Turning at 3,100 rpm on 2.9 N m, with peaks of 3.5 N m, this propeller gives a small boat thruster 196 N ahead and 165 N astern. From the rotor face that it butts against: the shaft is 7.97 mm thick, a loose 3 × 12 mm cross pin lies 1.8 mm aft, a washer 25 mm across clamps it at 32 mm, and a duct with a 113 mm bore surrounds it from 6.5 to 46.5 mm. Ahead means anticlockwise seen from behind; the water carries sand and salt, the shop has three-axis mills only, and 500 are wanted a year.

With three-axis mills, every blade surface must be visible from the front or the rear. Four blades, each spanning about 60 degrees at most, leave open gaps between them, so I ball-mill a turned 6061-T6 blank from both sides.

The diameter is 109 mm, 2 mm clear of the duct. The blade angle falls from 59 degrees near the hub to about 20 at the tip, a pitch of 110 to 128 mm, or roughly 6 m/s at 3,100 rpm.

Thrust is needed astern too, so the sections are lenses, alike at both edges. They thin from 3.6 mm near the hub to 1.6 mm at the tip. A quarter of the thrust and torque bends a blade near its root at about 45 MPa, and a 3.2 mm fillet eases the corner.

The hub is 17 mm across. A closed slot in its front face, 14.2 mm long, drives from the pin and keeps it from sliding out.

The model, in CadQuery:

```python
"""Propeller. z points aft from the hub's rear face, where the washer bears; the rotor face is at z = -32."""

from math import asin, cos, hypot, radians, sin
import cadquery as cq

LEAD_IN = 0.5
PROP_D = 109
BLADES = 4
HUB_D, BLADE_ROOT_R, BLADE_EDGE_R, TRAIL_SET = 17, 3.2, 0.4, 0.5
HUB_L = 32
BLADE = [  # radius, chord, pitch angle, skew, thickness
    (4, 22, 78, 0, 4.2),
    (12, 24.5, 59, 0.5, 3.6),
    (22, 31, 40, 1.5, 3),
    (33, 39, 28, 3, 2.5),
    (44, 44, 22, 3.7, 2.1),
    (56, 43, 20, 4, 1.6),
]
PIN_SLOT_W, PIN_SLOT_L, PIN_SLOT_DEPTH, PIN_SLOT_R = 3.1, 14.2, 3.6, 1.1
PROP_BORE = 8


def ogive(length, radius, tip):
    """An arc that leaves `radius` parallel to the axis and runs into a round tip: its radius, and where the two meet."""
    arc = ((length - tip) ** 2 + radius**2 - tip**2) / (2 * (radius - tip))
    turn = asin((length - tip) / (arc - tip))
    return arc, length - tip + tip * sin(turn), tip * cos(turn)


def blade_section(plane, chord, thick):
    """A lens with round edges, alike ahead and astern."""
    _, x, y = ogive(chord / 2, thick / 2, BLADE_EDGE_R)
    return (
        plane.moveTo(-x, y)
        .threePointArc((0, thick / 2), (x, y))
        .threePointArc((chord / 2, 0), (x, -y))
        .threePointArc((0, -thick / 2), (-x, -y))
        .threePointArc((-chord / 2, 0), (-x, y))
        .close()
        .val()
    )


sections = []
for r, chord, angle, skew, thick in BLADE:
    plane = (
        cq.Workplane("YZ")
        .workplane(offset=r)
        .transformed(
            rotate=(0, 0, -angle),
            offset=(skew, -TRAIL_SET - chord / 2 * sin(radians(angle)), 0),
        )
    )
    sections.append(blade_section(plane, chord, thick))
blade = cq.Solid.makeLoft(sections)
blades = cq.Workplane("XY").newObject(
    [blade.rotate(cq.Vector(0, 0, 0), cq.Vector(0, 0, 1), i * 360 / BLADES) for i in range(BLADES)]
)

propeller = (
    cq.Workplane("XY", origin=(0, 0, -HUB_L))
    .circle(HUB_D / 2)
    .extrude(HUB_L + 2 * BLADE_ROOT_R)
    .rotate((0, 0, 0), (0, 0, 1), 45)
    .union(blades)
)
roots = [
    e
    for e in propeller.edges("%BSPLINE").vals()
    if all(abs(hypot(p.x, p.y) - HUB_D / 2) < 0.01 for p in e.positions([0, 0.5, 1]))
]
propeller = propeller.newObject(roots).fillet(BLADE_ROOT_R)

envelope = cq.Workplane("XY").circle(PROP_D / 2).extrude(-HUB_L).rotate((0, 0, 0), (0, 0, 1), 45)
bore = cq.Workplane("XY", origin=(0, 0, -HUB_L - 1)).circle(PROP_BORE / 2).extrude(HUB_L + 2)
propeller = (
    propeller.intersect(envelope)
    .cut(bore)
    .faces("<Z")
    .edges(cq.selectors.RadiusNthSelector(0))
    .chamfer(LEAD_IN)
)

# a closed slot takes the drive pin and keeps it in
pin_slot = (
    cq.Workplane("XY", origin=(0, 0, -HUB_L))
    .rect(PIN_SLOT_L, PIN_SLOT_W)
    .extrude(PIN_SLOT_DEPTH)
    .edges("|Z")
    .fillet(PIN_SLOT_R)
)
result = propeller.cut(pin_slot)
```
